On a tail rotor, this piece slides along the turning shaft and sets both blades' pitch through two links. The shaft is 12 mm, turned to 11.96 mm where this piece slides and then nickelled; it runs at 5,120 rpm and has a 4 mm key. Take the plane of the link balls as datum: the balls sit 25 mm to one side of the axis and 25.9 mm across it, and diagonally opposite, each on an M4 screw. A 20 × 32 × 7 bearing, centred 19.5 mm toward the boom, brings in up to 140 N from a rod 27 mm off the axis. Travel is 7.2 mm each way, and a shaft shoulder stands 44 mm toward the boom. Yearly need is 100.

An off-centre push on a short sleeve makes it jam. Here the bore is 30.5 mm long and the push 27 mm off the axis, so it binds only above a friction of 30.5 / 54 = 0.56. Anodised 7075-T6 on a greased shaft stays well under that.

Sleeve and arms are one piece, so no joint can work loose at 5,120 rpm. The sleeve is turned and reamed, the two arms are milled 9 mm thick, and the keyway is broached. The arms are point-symmetric and balance each other.

The bearing sits on a 20 mm seat between a 23 mm collar and a circlip groove, held in both directions. The sleeve ends 26 mm from the datum, which leaves 10.8 mm to the shoulder at full travel. The bore is 12.07 mm, to leave play after anodising. The bearing's seat is masked from the anodising, which would add about 0.02 mm to a seat already 0.01 mm over size.

The part in CadQuery (millimetres):

```python
"""Pitch slider."""

import math
import cadquery as cq

SIDES = (-1, 1)
PITCH = {3: 0.5, 4: 0.7, 5: 0.8, 6: 1, 8: 1.25, 10: 1.5}
JOURNAL = 0.01  # a bearing's seat on a shaft is this much over size, k5
EYE_BALL_WIDE = 10
TAIL_SHAFT = 12
TAIL_PITCH = 6
TAIL_BALL = (25, -26)
SLIDER_SEAT = 16
SLIDER_HOLE = TAIL_SHAFT + 0.07  # with the anodising and the shaft's nickel it runs with 0.07 of play


def tap(d, spot, depth):
    """Blind tapped hole toward +y, with the drill's run under the thread."""
    mouth = cq.Workplane("XZ", origin=spot)
    thread = mouth.circle(d / 2).extrude(-depth)
    run = mouth.circle(round(d - PITCH[d], 1) / 2).extrude(-(depth + 2 * PITCH[d]))
    return thread.union(run)


def spider_ball():
    return TAIL_BALL[0], TAIL_BALL[1] * math.cos(math.radians(TAIL_PITCH))


def make_pitch_slider():
    """Sleeve and spider in one; z points toward the boom."""
    x, face = spider_ball()[0], spider_ball()[1] + EYE_BALL_WIDE / 2
    arm = [(x - 4.5, -13), (x - 4.5, face), (x + 4.5, face), (x + 4.5, -7), (9, 13)]

    spider = (
        cq.Workplane("XY", origin=(0, 0, -4.5))
        .polyline([(s * u, s * v) for s in SIDES for u, v in arm])
        .close()
        .extrude(9)
    )
    for u, v, radius in [(x - 4.5, -13, 3), (x + 4.5, -7, 6), (9, 13, 12)]:
        for s in SIDES:
            spider = spider.edges(cq.selectors.NearestToPointSelector((s * u, s * v, 0))).fillet(radius)

    # (diameter, z), with 0.2 chamfers on the outer corners
    seat, edge = 20 + JOURNAL, 0.2
    profile = [
        (0, 4),
        (23, 4),
        (23, SLIDER_SEAT - edge),
        (23 - 2 * edge, SLIDER_SEAT),
        (seat, SLIDER_SEAT),
        (seat, SLIDER_SEAT + 7 - edge),
        (seat - 2 * edge, SLIDER_SEAT + 7),
        (19, SLIDER_SEAT + 7),
        (19, SLIDER_SEAT + 8.3),
        (seat - 2 * edge, SLIDER_SEAT + 8.3),
        (seat, SLIDER_SEAT + 8.3 + edge),
        (seat, SLIDER_SEAT + 10 - edge),
        (seat - 2 * edge, SLIDER_SEAT + 10),
        (0, SLIDER_SEAT + 10),
    ]
    sleeve = (
        cq.Workplane("XZ")
        .polyline([(d / 2, z) for d, z in profile])
        .close()
        .revolve(360, (0, 0, 0), (0, 1, 0))
    )

    bore = cq.Workplane("XY", origin=(0, 0, -4.5)).circle(SLIDER_HOLE / 2).extrude(40)
    keyway = cq.Workplane("XY", origin=(0, 0, -4.5)).rect(7.8, 4.06).extrude(44.5).translate((3.9, 0, 0))
    slider = spider.union(sleeve).cut(bore).cut(keyway)

    hole = tap(4, (x, face, 0), 8)
    return slider.cut(hole).cut(hole.rotate((0, 0, 0), (0, 0, 1), 180))


result = make_pitch_slider()
```
